- Rear support of a robot's three trays and its head. Cables run up inside.
- Datum: top of the foot plate it is welded to, and its own centre.
- Trays: undersides at 52, 298 and 570 mm. They slide on from above, through floor openings of 83 x 43 mm and between bearers 81.2 mm apart.
- Each bearer takes two M5 screws from the side: 10 mm ahead of centre and 10 mm below the floor, and 10 mm behind and 34 mm below.
- Head: its underside slopes 20 degrees, rising rearward, 778 mm up at centre. Its 70 x 30 mm spigot enters the top and takes M5 screws from behind, 24 mm each side, at 730 and 760 mm.
- Stop button: on the rear at 681 mm, body with nut up to 34 mm across, plate screws 28 mm above and below.
- Load: 130 N forward, 934 mm up.
- 300 a year.

Rectangular tube supports the trays, hides the cables and gives flat faces to screw to, all from one saw cut at each end. 80 x 40 x 2 mm leaves 0.6 mm to each bearer and 1.5 mm to the floor openings.

The 130 N push acts 374 mm above the top tray's upper screws: 48.6 N m on a section modulus of about 6,400 mm³ is 8 MPa. The section at the button's 35 mm hole sees about the same. Stiffness and room for cables set the size, not strength.

The top is mitred at 20 degrees, so the head seats on the whole edge.

A 2 mm wall is too thin to tap for M5, so the tray and button-plate holes take rivet nuts. They are countersunk, because a raised head would catch the trays as they slide down. The four head holes are 6.6 mm for M5, so the head can settle on the mitre before it is tightened.

The model, in FreeCAD:

```python
"""Column."""

import math
import FreeCAD as App
import Part
from FreeCAD import Vector

PLATE = 4
CLEARANCE = {3: 3.4, 4: 4.5, 5: 5.5, 6: 6.6, 8: 8.5, 18: 18.5, 22: 22.5}
RIVET_NUT = (7, 9)  # countersunk rivet nut M5: hole, and length as set
RIVET_HEAD = 9  # 90 degrees, flush with the tube
DECK_Z = 350
TUBE_WALL = 2
TUBE_R = 4
RIM_TOPS = (422, 668, 940)
RIM_H = 16
TRAY_HEIGHTS = [z - RIM_H for z in RIM_TOPS]
BEARER_SCREWS = ((-10, 10), (10, 34))  # behind the column's middle, and below the floor
COLUMN = (80, 40)
COLUMN_Y = 225
COLUMN_Z = DECK_Z + PLATE
STOP_Z = 1035
STOP_SCREW_PITCH = 56
STOP_WINDOW = 35  # the button passes with its nut and plug
SPIGOT_SCREW_SPOTS = [(s * 24, z) for z in (1084, 1114) for s in (1, -1)]
HEAD_LEAN = 20
HEAD_FOOT = (203, 1124)  # front edge of the head's underside: y in the robot, and z from the floor
AFT = Vector(0, 1, 0)


def neck_top(y):
    """Height of the head's underside."""
    return HEAD_FOOT[1] + (y - HEAD_FOOT[0]) * math.tan(math.radians(HEAD_LEAN))


STOP_SCREW_HEIGHTS = [STOP_Z + k * STOP_SCREW_PITCH / 2 for k in (-1, 1)]


def rounded_bar(width, depth, length, radius):
    bar = Part.makeBox(width, depth, length, Vector(-width / 2, -depth / 2, 0))
    return bar.makeFillet(radius, [e for e in bar.Edges if e.BoundBox.ZLength > length / 2])


def tube(width, depth, length):
    outside = rounded_bar(width, depth, length, TUBE_R)
    inside = rounded_bar(width - 2 * TUBE_WALL, depth - 2 * TUBE_WALL, length, TUBE_R - TUBE_WALL)
    return outside.cut(inside)


COLUMN_L = neck_top(COLUMN_Y) - COLUMN_Z


def mitre(height):
    """All that lies above the leaning cut."""
    size = COLUMN[0]
    block = Part.makeBox(2 * size, 2 * size, size, Vector(-size, -size, 0))
    block.rotate(Vector(0, 0, 0), Vector(1, 0, 0), HEAD_LEAN)
    block.translate(Vector(0, 0, height))
    return block


def hole(point, way, radius):
    """Cutter through one wall, from a point on the face that looks the given way."""
    return Part.makeCylinder(radius, 2 * TUBE_WALL, point, way * -1)


def rivet_hole(point, way):
    head = Part.makeCone(RIVET_HEAD / 2, 0, RIVET_HEAD / 2, point, way * -1)
    return hole(point, way, RIVET_NUT[0] / 2).fuse(head)


column = tube(COLUMN[0], COLUMN[1], COLUMN_L + COLUMN[1])
column = column.cut(mitre(COLUMN_L))

cutters = [rivet_hole(Vector(s * COLUMN[0] / 2, y, z - drop - COLUMN_Z), Vector(s, 0, 0))
           for z in TRAY_HEIGHTS for s in (1, -1) for y, drop in BEARER_SCREWS]
cutters += [rivet_hole(Vector(0, COLUMN[1] / 2, z - COLUMN_Z), AFT) for z in STOP_SCREW_HEIGHTS]
cutters += [hole(Vector(x, COLUMN[1] / 2, z - COLUMN_Z), AFT, CLEARANCE[6] / 2)  # wide for M5, so that the head seats on the mitre
            for x, z in SPIGOT_SCREW_SPOTS]
cutters.append(hole(Vector(0, COLUMN[1] / 2, STOP_Z - COLUMN_Z), AFT, STOP_WINDOW / 2))

result = column.cut(cutters)
Part.show(result)
```
